A robotic mower's control panel stands on the cover's floor at z 182 (x forward, z from the ground under the axle) and keeps rain off its electronics. Screws rise at x/±y −59/40, −52/76, 36/66 and 64/6.5, and a foam seal needs a 1.4 mm gap. A 90 × 86 board, top at z 185, is fixed at x −48, −4 and 30, y ±38.5. It serves 7 × 11 keys on a 17 mm pitch (three at x −13, four each at −24, −35 and −46), a lamp at −13/30 and a 26 × 50 display at 14/0. The keys are part of a silicone mat, x −53 to −6 and y ±34.5, whose bead seals against the panel's underside. The lid turns 102° about a 3 mm pin at x 91, z 205.5, with arms at y ±3 and ±10. Shut, it leaves 175 mm of floor width at x 50 and 200 mm at x −93, rests at z 193 over 8 × 3 magnets at −80/±79 and passes on 100 N. Behind x −60 a stop button needs room; its arms, at y ±56, reach forward to x −30. Their pins, 4 mm thick and 12 long at x −32, z 186, lie in saddles on the cover that are open at the top, and the panel must keep them in. Yearly need: 15,000.

Moulded ASA suits a panel that sees sun whenever the lid is open, and one shot forms all its bosses and openings. The wall is 2.5 mm, but 3.7 mm in the outer flanks up to a step at z 189.5, and the sides lean 12°.

The screw bosses reach right down to the cover's floor. The screws therefore pull plastic on plastic, and the foam keeps its 1.4 mm however hard they are driven. Along the outside, a foot that stands out 2.8 mm from the flank presses on that foam; beside the stop button and its arms, the edge of the 2.5 mm wall does.

A raised bead, 1 mm high, runs round the keypad and is open at the back, where water can leave. Key holes have 0.3 mm of play, and a rebate 1 mm deep takes the display's window. Two tunnels let the stop button's arms pass under the panel outside the sealed room.

Two 4 mm lugs stand between the lid's arms, and a pad at x 78 stops the open lid. The magnets sit 0.8 mm below the face, so the lid rests on plastic and they never strike each other.

The part in FreeCAD (millimetres):

```python
"""Console."""

import math
import FreeCAD as App
import Part
from FreeCAD import Vector

TROUGH_Z = 182
HINGE_X, HINGE_Z, HINGE_R, HINGE_PIN = 91, 205.5, 4, 3
LUG_Y = 6.5
LUG_T = 4
HINGE_W = 24
PAD_X, PAD_Z = 78, (189, 193)  # where the arms' tails meet the console when the lid is open
MAGNETS = [(-80, 79), (-80, -79)]
MAGNET_D, MAGNET_T, MAGNET_SUNK = 8, 3, 0.8
CONSOLE = [(92, 0, 120), (50, 79, 10), (-93, 92, 7)]
CONSOLE_Z, CONSOLE_WALL, GASKET_T = 193, 2.5, 1.4  # the gasket is squeezed from 2
CONSOLE_STEP, BEZEL = (1.2, 189.5), (2, 1)  # the step along its flank: width, top; the bead round the keypad: width, height
OVERLAY = [(70, 0, 95), (42, 60, 5), (-72, 71, 0)]
KEY_ROWS, KEY_PITCH, KEY = [(-13, 3), (-24, 4), (-35, 4), (-46, 4)], 17, (7, 11)
KEYS = [(x, (k - (n - 1) / 2) * KEY_PITCH) for x, n in KEY_ROWS for k in range(n)]
LAMP = (-13, 30)
LCD_X, LCD_VIEW = 14, (26, 50)
STOP = [(-58, 0, 95), (-76, 62, 28), (-111, 66, 8), (-116, 0, 600)]
STOP_TRAVEL = 4
STOP_Z = TROUGH_Z + STOP_TRAVEL
RIB_ROOT = 1  # the radius at the foot of ribs and bosses; where walls meet it is half the wall
SHUT_OFF = 4  # the lean of an opening's edge where the halves of its mould meet
PILOT = {2.2: 1.7, 2.9: 2.3, 3.9: 3.1, 4.8: 3.8}  # cored holes for thread-forming screws
BOARD_T = 1.6
KEY_BOARD = (-9, 0, 183.4)
KEY_SCREW_X, KEY_SCREW_Y = (-39, 5, 39), 38.5  # a screw at each corner of the key mat, and two ahead of the LCD
KEY_SCREWS = [(x, side * KEY_SCREW_Y) for x in KEY_SCREW_X for side in (-1, 1)]
CONSOLE_SCREWS = [(-59, 40), (-52, 76), (36, 66), (64, LUG_Y)]  # the first pair holds the gasket down along the stop button
STOP_X = -90
STOP_HINGE_X, STOP_ARM_Y, STOP_ARM_T, STOP_PIN = -32, 56, 4, (4, 12)  # the button swings on two arms that reach under the console


def tan(degrees):
    return math.tan(math.radians(degrees))


def both(half):
    """A plan from its left half."""
    return [*half, *((x, -y, *rest) for x, y, *rest in reversed(half) if y)]


def pairs(places):
    """Each place, and its twin on the right."""
    return [(x, side * y, *rest) for x, y, *rest in places for side in (1, -1)]


def oblong(x0, x1, y0, y1, r=0):
    (x0, x1), (y0, y1) = sorted((x0, x1)), sorted((y0, y1))
    return [(x1, y0, r), (x1, y1, r), (x0, y1, r), (x0, y0, r)]


def outline(corners, z=0.0, inset=0.0, least=1):
    """A plan as lines and arcs at height z, moved in by inset; a round corner keeps the least radius."""
    ends = []
    for a, b, c in zip([corners[-1], *corners], corners, [*corners[1:], corners[0]]):
        at = Vector(b[0], b[1], z)
        u, v = (at - Vector(a[0], a[1], z)).normalize(), (Vector(c[0], c[1], z) - at).normalize()
        turn = math.atan2(u.cross(v).z, u.dot(v))
        inward = Vector(-u.y - v.y, u.x + v.x, 0).normalize()
        at = at + inward * (inset / math.cos(turn / 2))
        r = max(b[2] - math.copysign(1, turn) * inset, least) if b[2] else 0
        reach, rise = r * abs(math.tan(turn / 2)), math.copysign(r / math.cos(turn / 2) - r, turn)
        ends.append((at - u * reach, at + inward * rise, at + v * reach))
    edges = []
    for (start, middle, end), following in zip(ends, [*ends[1:], ends[0]]):
        if (end - start).Length > 1e-6:
            edges.append(Part.Arc(start, middle, end).toShape())
        edges.append(Part.LineSegment(end, following[0]).toShape())
    return Part.Wire(edges)


def prism(corners, z0, z1, draft=0.0, inset=0.0):
    """A plan, moved in by inset at z0, carried to z1; it narrows that way by the draft."""
    if not draft:
        return Part.Face(outline(corners, z0, inset)).extrude(Vector(0, 0, z1 - z0))
    return Part.makeLoft([outline(corners, z0, inset), outline(corners, z1, inset + abs(z1 - z0) * tan(draft))], True, True)


def post(x, y, z0, z1, d, draft=0.0):
    """A round boss or core pin, d across at z0; it narrows toward z1 by the draft."""
    base, h = Vector(x, y, min(z0, z1)), abs(z1 - z0)
    if not draft:
        return Part.makeCylinder(d / 2, h, base)
    root, tip = d / 2, d / 2 - h * tan(draft)
    return Part.makeCone(root, tip, h, base) if z1 > z0 else Part.makeCone(tip, root, h, base)


def rib(a, b, z0, z1, t=2.6):
    """A rib from a to b, t thick at its root z0."""
    along, up = Vector(b[0] - a[0], b[1] - a[1], 0), Vector(0, 0, z1 - z0)
    across, lean = along.cross(up).normalize(), up.Length * tan(0.6)
    wedge = Part.makeWedge(0, 0, 0, lean, lean, along.Length, up.Length, t, t - lean, along.Length - lean)
    wedge.Placement = App.Placement(Vector(a[0], a[1], z0) - across * (t / 2), App.Rotation(along, up, across, "XYZ"))
    return wedge


def roots(part, z):
    """The inside corners in which walls, ribs and bosses stand on a level face at z."""
    level = [e for e in part.Edges if all(abs(p.z - z) < 0.01 for p in [e.CenterOfMass, *(v.Point for v in e.Vertexes)])]
    return [e for e in level if e.Length < 700]  # less the rim of the plate


def rooted(features, z, r=RIB_ROOT):
    """Ribs and bosses that hang on a level face at z, with their roots rounded."""
    plate = prism(oblong(-400, 400, -400, 400), z, z + 10)
    whole = plate.fuse(features)
    return whole.makeFillet(r, roots(whole, z)).cut(plate)


def on_board(board, places):
    return [(board[0] + x, board[1] + y) for x, y in places]


def leaning(corners, z, slope, wall, top):
    """Side walls that lean in from height z; with a wall, the room inside them, which runs on below z."""
    below = 1 if wall else 0
    return prism(corners, z - below, top, slope, wall / math.cos(math.radians(slope)) - below * tan(slope))


STOP_SADDLES = [side * (STOP_ARM_Y + u * (STOP_ARM_T / 2 + 1.6)) for side in (1, -1) for u in (1, -1)]


def stop_bay(gap, z0, z1, draft=-1):
    """The room round the stop button."""
    return prism(both([*STOP[:2], (-140, 69, 0)]), z0, z1, draft, -gap)


def arm_ways(wall, z0, z1, draft=SHUT_OFF):
    """The tunnels under the console for the stop button's arms."""
    half = STOP_PIN[1] / 2 + 0.6
    return [prism(oblong(STOP_X + 8, STOP_HINGE_X + 6, y - half, y + half), z0, z1, draft, -wall) for y in (STOP_ARM_Y, -STOP_ARM_Y)]


def console_body(wall=0.0):
    low = TROUGH_Z + GASKET_T
    body = leaning(both(CONSOLE), low, 12, wall, CONSOLE_Z - wall)
    if not wall:
        body = body.fuse([
            prism(both(CONSOLE), low, low + CONSOLE_WALL, 3, -4),
            prism(both(CONSOLE), low, CONSOLE_STEP[1], 12, -CONSOLE_STEP[0]),
        ]).removeSplitter()
    else:
        body = body.cut(arm_ways(wall, low - 2, CONSOLE_Z, -1))
    return body.cut(stop_bay(1.5 + wall, low - 2, CONSOLE_Z + 1))


def hinge_side(profile, y, thick):
    """The side view of a lug or arm of the hinge, with its round eye."""
    points = [Vector(x, y - thick / 2, z) for x, z in profile]
    front, back = points[2], points[3]  # the ends of the eye's diameter
    eye = Part.Arc(front, Vector(HINGE_X, y - thick / 2, HINGE_Z + HINGE_R), back).toShape()
    wire = Part.Wire([*Part.makePolygon(points[:3]).Edges, eye, *Part.makePolygon([*points[3:], points[0]]).Edges])
    return Part.Face(wire).extrude(Vector(0, thick, 0))


def hinge_leaf(profile, y, z0, z1, thick):
    """So thick at its root z0, and drafted toward z1."""
    return hinge_side(profile, y, 2 * thick).common(rib((30, y), (120, y), z0, z1, thick))


def hinge_bore(d):
    return Part.makeCylinder(d / 2, 40, Vector(HINGE_X, -20, HINGE_Z), Vector(0, 1, 0))


MAGNET_DEEP = MAGNET_T + MAGNET_SUNK


def opening(x, y, width, height, r, depth):
    """A rounded rectangle, sunk into the console's face."""
    return prism(oblong(x - width / 2, x + width / 2, y - height / 2, y + height / 2, r), CONSOLE_Z, CONSOLE_Z - depth)


def key_holes(gap):
    holes = [opening(x, y, KEY[0] + 2 * gap, KEY[1] + 2 * gap, 1.5 + gap, CONSOLE_WALL) for x, y in KEYS]
    holes.append(post(*LAMP, CONSOLE_Z, CONSOLE_Z - CONSOLE_WALL, 2 * (1.5 + gap)))
    holes.append(opening(LCD_X, 0, *LCD_VIEW, 1.5, CONSOLE_WALL))
    return holes


low, under, board = TROUGH_Z + GASKET_T, CONSOLE_Z - CONSOLE_WALL, KEY_BOARD[2] + BOARD_T
lug = [(HINGE_X - 16, low), (HINGE_X + HINGE_R + 0.5, low), (HINGE_X + HINGE_R, HINGE_Z), (HINGE_X - HINGE_R, HINGE_Z), (HINGE_X - 16, CONSOLE_Z - 1)]

console = console_body()
console = console.fuse([hinge_leaf(lug, y, low, 212, LUG_T) for y in (LUG_Y, -LUG_Y)]).removeSplitter()
console = console.fuse(prism(oblong(PAD_X - 6, PAD_X + 0.1, -HINGE_W / 2, HINGE_W / 2), low + 1, PAD_Z[1], 0.6)).removeSplitter()
for room in (console_body(CONSOLE_WALL), *arm_ways(0, low, under)):
    ceiling = max(room.Faces, key=lambda face: face.CenterOfMass.z)
    console = console.cut(room.makeFillet(CONSOLE_WALL / 2, ceiling.Edges))
console = console.fuse([rib((STOP_HINGE_X - 4, y), (STOP_HINGE_X + 4, y), under + 1, STOP_Z + STOP_PIN[0] / 2 + 0.2, 2) for y in STOP_SADDLES])  # they keep the button's pins in

bezel = prism(both(OVERLAY), CONSOLE_Z, CONSOLE_Z + BEZEL[1], 20, -0.4 - BEZEL[0])
bezel = bezel.cut(prism(both(OVERLAY), CONSOLE_Z, CONSOLE_Z + BEZEL[1], -20, -0.4))
bezel = bezel.cut(prism(oblong(-90, OVERLAY[2][0] + 1, -90, 90), CONSOLE_Z, CONSOLE_Z + BEZEL[1], -20))
console = console.fuse(bezel).removeSplitter()

console = console.cut(prism(oblong(PAD_X - 9, PAD_X, -HINGE_W / 2, HINGE_W / 2), low, under, 1, CONSOLE_WALL))
for y in (LUG_Y, -LUG_Y):  # each lug stands on the cover, and a rib ties it to a screw
    console = console.fuse(rib((HINGE_X - 8, y), (HINGE_X + HINGE_R + 0.5, y), low, TROUGH_Z, LUG_T))
    console = console.fuse(rib((CONSOLE_SCREWS[-1][0], y), (PAD_X - 2, y), under + 1, low, 2))
console = console.removeSplitter()

backing = rib(*on_board(KEY_BOARD, pairs([(KEY_SCREW_X[1], KEY_SCREW_Y)])), under + 1, board + 0.5, 1.9)  # it stiffens the face along the key mat's front bead
for places, z, d, ribs in ((pairs(CONSOLE_SCREWS), TROUGH_Z, 2.9, []), (on_board(KEY_BOARD, KEY_SCREWS), board, 2.2, [backing])):
    console = console.fuse(rooted([post(x, y, under + 1, z, 6.2, 1) for x, y in places] + ribs, under)).removeSplitter()
    console = console.cut([post(x, y, z, CONSOLE_Z - 1.4, PILOT[d], 0.5) for x, y in places])
console = console.fuse(rooted([post(x, y, under + 1, CONSOLE_Z - MAGNET_DEEP - 2, MAGNET_D + 4, 1) for x, y in MAGNETS], under)).removeSplitter()
console = console.cut([post(x, y, CONSOLE_Z, CONSOLE_Z - MAGNET_DEEP, MAGNET_D + 0.1) for x, y in MAGNETS])

console = console.cut(key_holes(0.3))
console = console.cut(opening(LCD_X, 0, LCD_VIEW[0] + 6.6, LCD_VIEW[1] + 6.6, 2, 1))  # rebate for the window
console = console.cut(hinge_bore(HINGE_PIN + 0.1))

result = console.removeSplitter()
Part.show(result)
```
